This wheel carries and drives one corner of a hoist trolley on an I-beam's lower flange.

Measure from the flange's edge, outward positive, and from its top face. The flange is flat and 11 mm thick. The wheel's fixed axle lies 40 mm above it. Two 6204 bearings run on the axle with a 19 mm spacer between their inner rings. The drive pinion has module 2.5, 20 teeth and 12 mm width; it lies from +5 to +17 mm, 80 mm from the axle. The trolley's side plate is at +20 mm.

The wheel bears up to 3.5 kN and drives with up to 500 N at 20 m/min. It must also guide the trolley, with 3 mm play a side. Grit and damp are normal. Yearly need: 24.

Carrying, guiding and driving all happen on one axis, so one turned piece does all three and needs no key between tread and gear.

The axle's height gives an 80 mm tread. It is 33 mm wide and ends 3 mm outside the flange's edge. There a smooth rim, 100 mm in diameter and 2 mm wide, does the guiding. The teeth come next, so they never rub on the beam: a centre distance of 80 mm asks for 44 teeth, 115 mm over their tips.

The drive's 20 N m puts only 364 N on a tooth, so plain C45 will do, hobbed after turning and then blackened.

Each end has a bearing seat 14 mm deep and 46.98 mm in diameter. It is tight because the outer ring turns with the wheel. Between the seats a 41 mm bore leaves shoulders and clears the spacer. Overall width is 14 + 19 + 14 = 47 mm.

The model, in build123d:

```python
"""Driven wheel. Z runs outward along the axle, from the tread's inner end, 30 mm inside the flange's edge."""

import math
from collections import namedtuple
from build123d import *

UP = (0, 0, 1)
CUT = Mode.SUBTRACT
Turned = namedtuple("Turned", "steps bore start chamfer", defaults=(0, 0, 0.5))
Gear = namedtuple("Gear", "module teeth start width")


def cos(angle):
    return math.cos(math.radians(angle))


def sin(angle):
    return math.sin(math.radians(angle))


def spot(radius, angle, centre=(0, 0)):
    return centre[0] + radius * cos(angle), centre[1] + radius * sin(angle)


def both(value):
    return -value, value


def length_of(shape):
    return sum(length for _, length in shape.steps)


B6204 = (20, 47, 14)
BACKLASH = 0.15
N7_FIT = 0.02
HUB_6204 = (B6204[1] - N7_FIT, B6204[2])
WHEEL_D = 80
TREAD_W = 33
RIM_W = 14
GUIDE_RIM = (100, 2)
WHEEL_W = TREAD_W + RIM_W
TEETH_W = RIM_W - GUIDE_RIM[1]
WHEEL_BORE = [HUB_6204, (41, WHEEL_W - 2 * B6204[2]), HUB_6204]
WHEEL_GEAR = Gear(2.5, 44, WHEEL_W - TEETH_W, TEETH_W)


def tip(gear):
    return gear.module * (gear.teeth + 2)


DRIVEN_WHEEL = Turned([(WHEEL_D, TREAD_W), GUIDE_RIM, (tip(WHEEL_GEAR), TEETH_W)], WHEEL_BORE)


def corners(steps, start, chamfer, side):
    """The (radius, z) corners of a run of steps, the outer ones chamfered; side is 1 outside and -1 in a bore."""
    points, z = [], start
    for k, (d, length) in enumerate(steps):
        for way, mate, end in ((1, k - 1, z), (-1, k + 1, z + length)):
            drop = side * (d - steps[mate][0]) / 2 if 0 <= mate < len(steps) else math.inf
            broken = d and chamfer and drop >= 1.5 * chamfer and length > 2 * chamfer
            points += [(d / 2 - side * chamfer, end), (d / 2, end + way * chamfer)][::way] if broken else [(d / 2, end)]
        z += length
    return points


def bore_of(shape):
    return shape.bore if isinstance(shape.bore, list) else [(shape.bore, length_of(shape))]


def half_section(shape):
    outside, inside = corners(shape.steps, shape.start, shape.chamfer, 1), corners(bore_of(shape), shape.start, shape.chamfer, -1)
    with BuildSketch(Plane.XZ) as sketch:
        Polygon(*outside, *inside[::-1], align=None)
    return sketch.sketch


def tooth_gaps(gear):
    """What the hob takes from a blank: 20 degree involute gaps, with a tooth on +X."""
    pitch = gear.module * gear.teeth / 2
    base, root, top = pitch * cos(20), pitch - 1.25 * gear.module, tip(gear) / 2 + 0.3

    def half_gap(radius):
        pressure = math.acos(min(base / radius, 1))
        return math.degrees((math.pi * gear.module + BACKLASH) / 4 / pitch + math.tan(pressure) - pressure - math.tan(math.radians(20)) + math.radians(20))

    foot = root + 0.2 * gear.module
    low = max(base, foot + 0.1)
    radii = [low + (top - low) * k / 4 for k in range(5)]
    floor = half_gap(low) - math.degrees(0.2 * gear.module / root)
    step, edges = 360 / gear.teeth, []
    for k in range(gear.teeth):
        middle = (k + 0.5) * step
        down, up = ([spot(r, middle + side * half_gap(r)) for r in radii[::side]] for side in both(1))
        corner = [down[-1], spot(foot, middle - half_gap(low)), spot(root, middle - floor), spot(root, middle + floor), spot(foot, middle + half_gap(low)), up[0]]
        edges += [Edge.make_spline(down), *(Edge.make_line(a, b) for a, b in zip(corner, corner[1:])), Edge.make_spline(up), Edge.make_line(up[-1], spot(top, middle + step - half_gap(top)))]
    return Pos(0, 0, gear.start) * Face(Wire.make_circle(top + 2), [Wire(edges)])


with BuildPart() as piece:
    revolve(half_section(DRIVEN_WHEEL), Axis.Z)
    extrude(tooth_gaps(WHEEL_GEAR), WHEEL_GEAR.width, dir=UP, mode=CUT)

result = piece.part
```
